A fixed axle carries a pair of road wheels between two 4 mm plates of a track frame. From its middle, the plates' inner faces are at ±84 mm. The outer plate has 12.3 mm holes; the inner one has slots 12.3 mm wide, open at the bottom, into which the axle is lifted before the outer plate goes on.

The wheels' hub runs on two bearings, 20 by 47 by 14 mm, with outer faces at ±66 mm. The bearing maker asks for a 26 mm abutment. A 17.85 mm spacer with a 20.2 mm bore stands between each bearing and its plate. No clamping force may reach the bearings.

Over a ridge each bearing carries 3,000 N. The axle is secured and released from outside the plates, where wheels and track hide its middle; 2.5 mm washers and lock nuts 14.4 mm high are planned. It sits in mud and water. Ten a machine, 1,000 a year.

Wet service and a round, stepped shape point to turned stainless bar; 303 cuts freely.

The middle is 26 mm thick, the bearings' abutment, and ends at ±51.85 mm. With the 17.85 mm spacers this leaves each inner ring 0.15 mm of play on either side. The 19.99 mm journals run on to ±84 mm, where their end faces meet the plates. The nuts therefore clamp plate against axle and never squeeze a bearing.

Bending is worst at the journal under the bearing: 3,000 N × 27 mm / 785 mm³ = 103 MPa.

The M12 ends reach ±107 mm. Plate, washer and nut take 20.9 mm of the 23, so the nut's locking ring is fully engaged.

Lock nuts drag all the way on, and the middle can't be held. So each end has a 6 mm hexagon socket, 7 mm deep, broached into a 6.2 mm pilot hole.

CAD program (FreeCAD, mm):

```python
"""Wheel axle."""

import math
import FreeCAD as App
import Part
from FreeCAD import Vector

LEAD_IN = 0.5
BEARING_D = 20
BEARING_W = 14
HUB_HALF = 66
AXLE_D, AXLE_JOURNAL, AXLE_END, AXLE_THREAD = 26, BEARING_D - 0.01, 23, 12
END_FLOAT = 0.15
AXLE_HEX, AXLE_HEX_L, AXLE_PILOT, AXLE_PILOT_L, AXLE_MOUTH = 6, 7, 6.2, 9, 7.4  # a key in either end holds the axle while its lock nuts run on or off
PLATE_HALF = 84


def tan(degrees):
    return math.tan(math.radians(degrees))


def turned(outline):
    """A round body from its half section (radius, z)."""
    points = [Vector(r, 0, z) for r, z in outline]
    face = Part.Face(Part.makePolygon(points + points[:1]))
    return face.revolve(Vector(0, 0, 0), Vector(0, 0, 1), 360)


def journal(end):
    """The shoulder is the 6204's abutment of 26."""
    shoulder, r = HUB_HALF - BEARING_W - END_FLOAT, AXLE_JOURNAL / 2
    return [(r - LEAD_IN, end), (r, end - 1), (r, shoulder), (AXLE_D / 2, shoulder)]


def wheel_axle_outside():
    tip, r = PLATE_HALF + AXLE_END, AXLE_THREAD / 2
    return [(r - 1.2, tip), (r, tip - 1.2), (r, PLATE_HALF)] + journal(PLATE_HALF)


tip, pilot = PLATE_HALF + AXLE_END, AXLE_PILOT / 2
socket = [(AXLE_MOUTH / 2, tip), (pilot, tip - AXLE_MOUTH / 2 + pilot), (pilot, tip - AXLE_PILOT_L), (0, tip - AXLE_PILOT_L - pilot * tan(20))]
half = wheel_axle_outside()[::-1] + socket
axle = turned(half + [(r, -z) for r, z in half[::-1]])

corner = AXLE_HEX / 2 / math.cos(math.radians(30))
points = [Vector(corner * math.cos(math.radians(a)), corner * math.sin(math.radians(a)), tip) for a in range(0, 360, 60)]
key = Part.Face(Part.makePolygon(points + points[:1])).extrude(Vector(0, 0, -AXLE_HEX_L))
axle = axle.cut(key).cut(key.mirror(Vector(0, 0, 0), Vector(0, 0, 1)))

result = axle
Part.show(result)
```
